This housing joins a solenoid's plunger to the piston that shifts an air valve. Depths are in mm from the body's 26 x 40 end face; Y and Z are from the valve's axis.

- M4x35 screws at Y -9.2, Z -16 and Y 9.2, Z 16, on 0.5 washers, engaging 5.
- Supply, up to 10 bar, enters at Y 9.4, Z -11.8 through a 2.5 x 1.5 O-ring.
- A sleeve's flange, 23 x 1.5, lies on the face.
- Piston: 21 bore, at depth 10-16, strokes 7 toward the body.
- Plunger: 8.9 across, rubber face at 27.8. Its 2.6 N spring shuts a 1 mm inlet.
- Guide tube: M14x1, 7.5 long, screwed in from depth 38.5, over a 10 x 1.5 O-ring.
- Hand override: upright at depth 26, 5.4 across from Z 20 to 6.5, then 4.3 down to 2.3, with a 3 x 1.5 O-ring at Z 8.7. A 1.5 x 10 pin crosses at depth 23.7, Z 11.8.

Make 30,000 a year, cheaply, for wet machines.

Cylinder, seat and crossing passages would each be an operation in metal. Moulded in PBT-GF30, pins and slides form them all in one shot.

Supply air runs along a gallery, across and up a riser to the inlet seat. Steel balls of 3.5 and 2.5 mm shut the mouths that the core pins leave, with the rims staked over them. The riser tapers from 3.2 mm and lies in the 5 mm wall between piston and plunger chamber, with at least 1 mm each side.

The inlet is 1 mm at the riser. Its crest is rounded 0.3 mm and seals on about 1.5 mm, so 10 bar lifts with 1.8 mm² x 1 MPa = 1.8 N against the spring's 2.6 N.

The cylinder narrows from a 22 mm mouth to 21 mm, so the piston's seal slides in unhurt. Where the seal runs, the thinnest wall is about 1.9 mm: 1 x 10.5 / 1.9 = 5.5 MPa.

Screw seats at 29.5 mm give the 5 mm of engagement. Deep pockets thin the rest.

CAD program (FreeCAD, mm):

```python
"""Pilot housing."""

import math
import FreeCAD as App
import Part
from FreeCAD import Vector

DRAFT, BORE_DRAFT, WALL, EDGE, SEAM = 1, 0.5, 2, 0.5, 0.2
LEFT, RIGHT, FRONT, REAR = Vector(-1, 0, 0), Vector(1, 0, 0), Vector(0, -1, 0), Vector(0, 1, 0)
BELOW, ABOVE = Vector(0, 0, -1), Vector(0, 0, 1)
WIDTH, HEIGHT, BODY_L, CORNER = 26, 40, 63, 0.4
TOP, END = HEIGHT / 2, BODY_L / 2
FEED_Y = 9.4
FEED_Z = -11.8
SCREW_CLEAR = 4.3
SCREW_Y, SCREW_Z = 9.2, 16
PILOT_SCREWS = [(-SCREW_Y, -SCREW_Z), (SCREW_Y, SCREW_Z)]
FLANGE_D = 23
FLANGE_T = 1.5
FLANGE_ROOM = 1.6
BUMPER_T = 1.5
STROKE = 7
SPOOL_X = -END - FLANGE_T - BUMPER_T - STROKE
CYLINDER_D, CYLINDER_MOUTH, MOUTH_AT, CYLINDER_AT = 21, 22, 2.7, 4.2  # a cone leads the piston's seal in
PISTON_L = 5.3
PISTON_NUB = 0.7
PILOT_L, PILOT_SEAT, RISER_AT, OVERRIDE_AT = 38.5, 29.5, 18.5, 26
CYLINDER_FLOOR = -END - SPOOL_X + PISTON_L + PISTON_NUB
TOP_BALL, BALL_PROUD, DISH_RIM, TOP_DISH = 3.5, 0.35, 0.6, 0.2  # each ball stands proud of a shallow dish
BALL_SUNK = 0.2  # the rear ball lies under the housing's rear face
BALL_GRIP, STAKE_W, STAKE_H = 0.08, 0.3, 0.6  # each ball is pressed in hot and the rim staked over it
REAR_BALL, RISER_D, CROSS_D, GALLERY_D = 2.5, 3.2, 2.2, 2.4
ORIFICE, SEAT_D, SEAT_CONE, OUTLET_D, OUTLET_Y, VENT_W = 1, 4.3, 10, 1.8, -3.7, 2.5
SEAT_ROUND = 0.3  # narrows the crest that the inlet insert seals on
CHAMBER_D, CHAMBER_FLOOR, PLUNGER_AT, TUBE_SEAL_D, TUBE_SEAL_H = 10.3, 21, 27.5, 13, 1.2
FEED_SEAL_D, FEED_SEAL_H = 5.6, 1.15
PILOT_CORING, UNDER_POCKET, UNDER_POCKET_AT = 15.3, (19.6, 14.4, 5.5), (-26.8, 3.8)
UPPER_POCKET, UPPER_POCKET_AT = (6.4, 9, 8), (0.3, 13.5)
ROUND_POCKETS = [(Vector(-PILOT_L, 8.6, -10), RIGHT, 4.8, 17), (Vector(0, 4.2, 13.4), LEFT, 3.4, 21.5)]
# the corners on either side of the guide tube's boss
COIL_POCKETS = [[(5.8, -9), (11.3, -9), (11.3, 9.2), (4.3, 9.2)],
                [(-4.5, 18), (-11.3, 18), (-11.3, -10.3), (-4, -10.3), (-3, -12.5), (4, -12.5)]]
OVERRIDE_BORE = 5.85
CAM_BORE = 4.6
CAM_FOOT = 2.3
CAM_TOP = 6.5
PIN_HOLE = 1.47
PIN_L = 10
PIN_Z = 11.8
PIN_OFFSET = 2.3
INSERT_LIP = 0.3
INDENT = 0.15
TUBE_THREAD = 14
TUBE_BASE = 7.5


def lean(length, angle=DRAFT):
    return length * math.tan(math.radians(angle))


def revolved(at, way, *points):
    """The solid of an outline of (radius, z), turned about z, with z then laid along way."""
    outline = [Vector(r, 0, z) for r, z in points]
    solid = Part.Face(Part.makePolygon(outline + outline[:1])).revolve(Vector(0, 0, 0), Vector(0, 0, 1), 360)
    return solid.transformed(App.Placement(at, App.Rotation(Vector(0, 0, 1), way)).toMatrix())


def pin(at, way, d, length, draft=0):
    """The room that a core pin or a flat drill leaves."""
    if draft:
        return Part.makeCone(d / 2, d / 2 - lean(length, draft), length, at, way)
    return Part.makeCylinder(d / 2, length, at, way)


def rectangle(centre, width, height):
    """A rectangle about its centre, with its sides given as vectors."""
    corner = centre - (width + height) * 0.5
    return Part.makePolygon([corner, corner + width, corner + width + height, corner + height, corner])


def chord(radius, offset):
    """Half the chord of a circle at an offset from its centre."""
    return math.sqrt(radius ** 2 - offset ** 2)


def around(x, radius, points):
    """An outline of (y, z) points at x, closed by an arc about the x axis."""
    centre = Vector(x, 0, 0)
    corners = [Vector(x, y, z) for y, z in points]
    middle = centre + (corners[0] + corners[-1] - centre * 2).normalize() * radius
    arc = Part.Arc(corners[-1], middle, corners[0]).toShape()
    return Part.Wire(Part.makePolygon(corners).Edges + [arc])


def cored(outline, r, way, draft):
    """The room that a drafted core leaves, with the corners of its outline rounded."""
    block = Part.Face(outline).extrude(way)
    if r:
        block = block.makeFillet(r, [e for e in block.Edges
                                     if abs((e.Vertexes[-1].Point - e.Vertexes[0].Point).dot(way)) > 1e-6])
    mouth = min(block.Faces, key=lambda f: f.CenterOfMass.dot(way)).OuterWire
    floor = mouth.makeOffset2D(-lean(way.Length, draft), 2).Wires[0].translated(way)
    return Part.makeLoft([mouth, floor], True, True)


def without(solid, cores):
    for core in cores:
        solid = solid.cut(core)
    return solid


def end_housing(length, seat, screws, coring):
    """The block, screw seats, the sleeve's recess, a vent and cored pockets."""
    housing = Part.makeBox(length, WIDTH, HEIGHT, Vector(-length, -WIDTH / 2, -TOP))
    housing = housing.makeFillet(CORNER, [e for e in housing.Edges if e.BoundBox.XLength > length / 2])
    housing = housing.makeChamfer(SEAM, [e for e in housing.Edges if e.BoundBox.XLength < 0.01])
    cores = []
    for y, z in screws:
        corner = Vector(-length, math.copysign(WIDTH / 2, y), math.copysign(TOP, z))
        cores.append(cored(rectangle(corner, REAR * (4 * (WIDTH / 2 - SCREW_Y)), ABOVE * (4 * (TOP - SCREW_Z))),
                           EDGE, RIGHT * (length - seat), BORE_DRAFT))
        cores.append(pin(Vector(0, y, z), LEFT, SCREW_CLEAR + 2 * lean(seat, BORE_DRAFT), seat, BORE_DRAFT))
    cores.append(pin(Vector(0, 0, 0), LEFT, FLANGE_D + 0.3, FLANGE_ROOM))
    # the pockets keep clear of the flange, the screws and the feed's seal
    clear = FLANGE_D / 2 + 1.3
    side, top, middle = WIDTH / 2 - WALL, TOP - WALL, 18 / 2
    screw = SCREW_Y - 10.4 / 2
    feed_y, feed_z = FEED_Y - (FEED_SEAL_D + WALL) / 2, FEED_Z - (FEED_SEAL_D + WALL) / 2
    upper = [(screw, chord(clear, screw)), (screw, top), (-side, top), (-side, middle), (-chord(clear, middle), middle)]
    lower = [(-screw, -chord(clear, screw)), (-screw, -top), (side, -top), (side, feed_z), (feed_y, feed_z),
             (feed_y, -chord(clear, feed_y))]
    for points in (upper, lower):
        cores.append(cored(around(0, clear, points), 0.7, LEFT * coring, DRAFT))
    for y, z in screws:
        cores.append(pin(Vector(0, math.copysign(9.6, y), math.copysign(10.2, z)), LEFT, 2 * 1.6, coring, DRAFT))
    # the vent opens downward
    cores.append(cored(rectangle(Vector(0, 0, -HEIGHT / 2), REAR * VENT_W, ABOVE * HEIGHT),
                       0, LEFT * (FLANGE_ROOM + 1), DRAFT))
    return without(housing, cores)


def dish(at, way, ball_d, depth):
    return pin(at, way, ball_d + 2 * (DISH_RIM + lean(depth, 30)), depth, 30)


def top_cores():
    """The override's bore, and the riser to the inlet seat, which a ball shuts."""
    override, riser = Vector(-OVERRIDE_AT, 0, TOP), Vector(-RISER_AT, 0, TOP)
    return [pin(override, BELOW, OVERRIDE_BORE, TOP - CAM_TOP, BORE_DRAFT), pin(override, BELOW, CAM_BORE, TOP - CAM_FOOT),
            dish(riser, BELOW, TOP_BALL, TOP_DISH), pin(riser, BELOW, TOP_BALL - BALL_GRIP, TOP_BALL - 0.5),
            pin(riser, BELOW, RISER_D, TOP - FEED_Z + 1.5, DRAFT)]


def rear_cores():
    """The cross passage from gallery to riser, which a ball shuts, and the hole for the override's pin."""
    cross, dowel = Vector(-RISER_AT, WIDTH / 2, FEED_Z), Vector(PIN_OFFSET - OVERRIDE_AT, WIDTH / 2, PIN_Z)
    return [dish(cross, FRONT, REAR_BALL, BALL_PROUD + BALL_SUNK),
            pin(cross, FRONT, REAR_BALL - BALL_GRIP, REAR_BALL), pin(cross, FRONT, CROSS_D, WIDTH / 2, DRAFT),
            pin(dowel, FRONT, CROSS_D, (WIDTH - PIN_L) / 2, DRAFT), pin(dowel, FRONT, PIN_HOLE, (WIDTH + PIN_L) / 2)]


def pilot_blank():
    """The pilot housing as moulded."""
    end, mouth, bore = Vector(-PILOT_L, 0, 0), CYLINDER_MOUTH / 2, CYLINDER_D / 2
    pilot = end_housing(PILOT_L, PILOT_SEAT, PILOT_SCREWS, PILOT_CORING)
    pilot = without(pilot, [
        revolved(Vector(0, 0, 0), LEFT, (0, 0), (mouth, 0), (mouth - lean(MOUTH_AT), MOUTH_AT), (bore, CYLINDER_AT),
                 (bore - lean(CYLINDER_FLOOR - CYLINDER_AT, BORE_DRAFT), CYLINDER_FLOOR), (0, CYLINDER_FLOOR)),
        pin(Vector(0, FEED_Y, FEED_Z), LEFT, FEED_SEAL_D, FEED_SEAL_H),
        pin(Vector(0, FEED_Y, FEED_Z), LEFT, GALLERY_D, RISER_AT + 1.5, DRAFT),
        # the guide tube's thread and seal, the plunger's chamber, the inlet seat and the outlet to the piston
        pin(end, RIGHT, TUBE_THREAD, TUBE_BASE),
        pin(end, RIGHT, TUBE_SEAL_D, TUBE_BASE + TUBE_SEAL_H),
        pin(end, RIGHT, CHAMBER_D, PILOT_L - CHAMBER_FLOOR, BORE_DRAFT)])
    seat = pin(Vector(-CHAMBER_FLOOR, 0, 0), LEFT, SEAT_D, PLUNGER_AT + INSERT_LIP + INDENT - CHAMBER_FLOOR, SEAT_CONE)
    seat = seat.makeFillet(SEAT_ROUND, [min(seat.Edges, key=lambda e: e.CenterOfMass.x)])
    pilot = pilot.fuse(seat).removeSplitter()
    cores = [pin(Vector(-RISER_AT, 0, 0), LEFT, ORIFICE, PILOT_SEAT - RISER_AT, -BORE_DRAFT),
             pin(Vector(-CYLINDER_FLOOR, OUTLET_Y, 0), LEFT, OUTLET_D, CHAMBER_FLOOR - CYLINDER_FLOOR, BORE_DRAFT)]
    # cored behind the coil and from below
    boss = TUBE_THREAD / 2 + 1.8
    for corners in COIL_POCKETS:
        first, last = [(y, math.copysign(chord(boss, y), z)) for y, z in (corners[0], corners[-1])]
        cores.append(cored(around(-PILOT_L, boss, [first] + corners + [last]), EDGE, RIGHT * (PILOT_L - RISER_AT), BORE_DRAFT))
    width, height, depth = UPPER_POCKET
    cores.append(cored(rectangle(Vector(-PILOT_L, *UPPER_POCKET_AT), REAR * width, ABOVE * height), 1, RIGHT * depth, DRAFT))
    for round_pocket in ROUND_POCKETS:
        cores.append(pin(*round_pocket, DRAFT))
    length, width, depth = UNDER_POCKET
    cores.append(cored(rectangle(Vector(*UNDER_POCKET_AT, -TOP), RIGHT * length, REAR * width), 1, ABOVE * depth, DRAFT))
    pilot = without(pilot, cores)
    # riser and cross passage keep their wall where they pass the pocket's floor
    length, width, height = 2 * (RISER_AT - CYLINDER_FLOOR), WIDTH / 3, 3 * WALL
    wall = Part.makeBox(length, width, height, Vector(-RISER_AT - length / 2, -width / 2, FEED_Z + 1 - height / 2))
    pilot = pilot.fuse(wall).removeSplitter()
    return without(pilot, top_cores() + rear_cores())


def ball_seats():
    """The mouth of each plugged passage, the way out of it, and its ball's size."""
    return [(Vector(-RISER_AT, 0, TOP - TOP_DISH), ABOVE, TOP_BALL),
            (Vector(-RISER_AT, WIDTH / 2 - BALL_PROUD - BALL_SUNK, FEED_Z), REAR, REAR_BALL)]


pilot = pilot_blank()
for mouth, way, d in ball_seats():
    pilot = pilot.fuse(revolved(mouth, way, (d / 2 - STAKE_W, 0), (d / 2, -STAKE_H), (d / 2, 0)))

result = pilot.removeSplitter()
Part.show(result)
```
